This spring helps to lift the blade and handle of a bench shear. Datum: the post's axis at the frame plate's face, front to the left.

- Post: 24 mm diameter, 48 mm long.
- Fixed end: a 5.5 mm hole in the plate, parallel to the post, at (+4.1, -18.6).
- Moving end: a 5.5 mm cross hole in a pin, 44 mm out from the plate. The pin is free to turn, and the hole is 19 mm long. It travels from (-78, +46) with the jaw open, through (-104, +2), to (-86, -36) with it shut.
- The blade's back passes 26 mm from the post's axis, next to the plate.

Push on the pin, toward open: at least 45 N open, at most 180 N shut. Oil and dust. 2,000 a year.

Pin and post lie 90 to 104 mm apart, so one long straight leg can slide through the pin as the distance changes. It is 120 mm long and still passes through the pin at the farthest point.

The wire is 5 mm spring steel, coiled left-handed to a mean diameter of 32 mm, with about 6.3 turns. Fitted with 30 degrees of preload, it gives 5.2 N m, or 59 N at the pin. The stroke winds it 53 degrees tighter, to 14.4 N m and 157 N. The wire then sees about 1,175 MPa.

The program draws the spring as fitted, with the jaw open. Wound to that shape it would have no preload and push with 0 N there, not 59 N. It must be wound with the long leg 30 degrees further clockwise than drawn, seen with the front to the left.

Winding shrinks the bore from 27 to about 25.9 mm, which still clears the 24 mm post. The pitch of 5.4 mm leaves gaps for the extra part of a turn.

The short leg turns through a 10 mm radius bend and enters the plate by 12 mm. Its outside stays 21.4 mm from the post's axis, clear of the blade. The spring is stress relieved after bending and blackened.

The part in FreeCAD (millimetres):

```python
"""Torsion spring, as fitted with the jaw open, not as wound. About the post; the coil runs away from the plate along -z."""

from math import acos, asin, atan2, cos, degrees, radians, sin
import FreeCAD as App
import Part
from FreeCAD import Vector

CRANK_PIVOT = Vector(55, 268, 0)
BLADE_PIVOT = Vector(328, 165, 0)
SPRING_POST = Vector(109, 266, 0)
BACK_H = 33
NOTCH_H = 2  # the handle's hub lies in a notch of the blade's back when the jaw is open
EYE_AT = Vector(-310, 21, 0)
HUB_R = 20
CRANK_PIN = Vector(-33, 37, 0)
LINK_L = 69
WIRE_D, WIRE_HOLE_D = 5, 5.5
COIL_R, COIL_PITCH, COIL_TURNS = 16, 5.4, 6
COIL_START, ANCHOR_R, ANCHOR_L = -45, 10, 12
LEG_L = 120


def polar(length, angle):
    return Vector(length * cos(radians(angle)), length * sin(radians(angle)), 0)


def bearing(vector):
    return degrees(atan2(vector.y, vector.x)) % 360


def corner(a, b, opposite):
    """The angle between sides a and b of a triangle."""
    return degrees(acos((a**2 + b**2 - opposite**2) / (2 * a * b)))


def tangent(centre, radius, point, side):
    """Where a line from the point touches the circle; side is +1 or -1."""
    reach = point - centre
    return centre + polar(radius, bearing(reach) + side * degrees(acos(radius / reach.Length)))


SPAN = CRANK_PIVOT - BLADE_PIVOT
BLADE_TILT = bearing(SPAN) + degrees(asin((BACK_H - NOTCH_H + HUB_R) / SPAN.Length)) - 180
LINK_BOLT = BLADE_PIVOT + polar(EYE_AT.Length, bearing(EYE_AT) + BLADE_TILT)
REACH, CRANK = (LINK_BOLT - CRANK_PIVOT).Length, CRANK_PIN.Length
CRANK_ANGLE = bearing(LINK_BOLT - CRANK_PIVOT) - corner(CRANK, REACH, LINK_L)
LINK_PIN = CRANK_PIVOT + polar(CRANK, CRANK_ANGLE)
WIRE_PLAY = (WIRE_HOLE_D - WIRE_D) / 2  # each leg bears on one side of its hole
COIL_END = bearing(tangent(Vector(), COIL_R - WIRE_PLAY, LINK_PIN - SPRING_POST, -1))
COIL_ANGLE = 360 * COIL_TURNS + COIL_END - COIL_START
LEG_Y = ANCHOR_R + COIL_PITCH * COIL_ANGLE / 360

ORIGIN = Vector(0, 0, 0)
X_AXIS, Y_AXIS, Z_AXIS = Vector(1, 0, 0), Vector(0, 1, 0), Vector(0, 0, 1)


def wire_section(centre, normal):
    return Part.Wire(Part.makeCircle(WIRE_D / 2, centre, normal))


# the anchor and the coil are drawn with the coil's start on +x, then turned to COIL_START
anchor_section = Part.Face(wire_section(Vector(COIL_R, -ANCHOR_R, 0), Z_AXIS))
anchor = anchor_section.extrude(Vector(0, 0, ANCHOR_L)).rotated(ORIGIN, Z_AXIS, COIL_START)
anchor_bend = anchor_section.revolve(Vector(COIL_R, 0, 0), X_AXIS, 90).rotated(ORIGIN, Z_AXIS, COIL_START)

helix = Part.makeHelix(COIL_PITCH, LEG_Y - ANCHOR_R, COIL_R, 0, True)
helix.rotate(ORIGIN, X_AXIS, 180)
helix.translate(Vector(0, 0, -ANCHOR_R))
coil_section = wire_section(Vector(COIL_R, 0, -ANCHOR_R), Y_AXIS)
coil = Part.Wire(helix).makePipeShell([coil_section], True, True).rotated(ORIGIN, Z_AXIS, COIL_START)

leg_section = Part.Face(wire_section(Vector(COIL_R, 0, -LEG_Y), Y_AXIS))
leg = leg_section.extrude(Vector(0, LEG_L, 0)).rotated(ORIGIN, Z_AXIS, COIL_END)

result = anchor.fuse(anchor_bend).fuse(coil).fuse(leg)
Part.show(result)
```
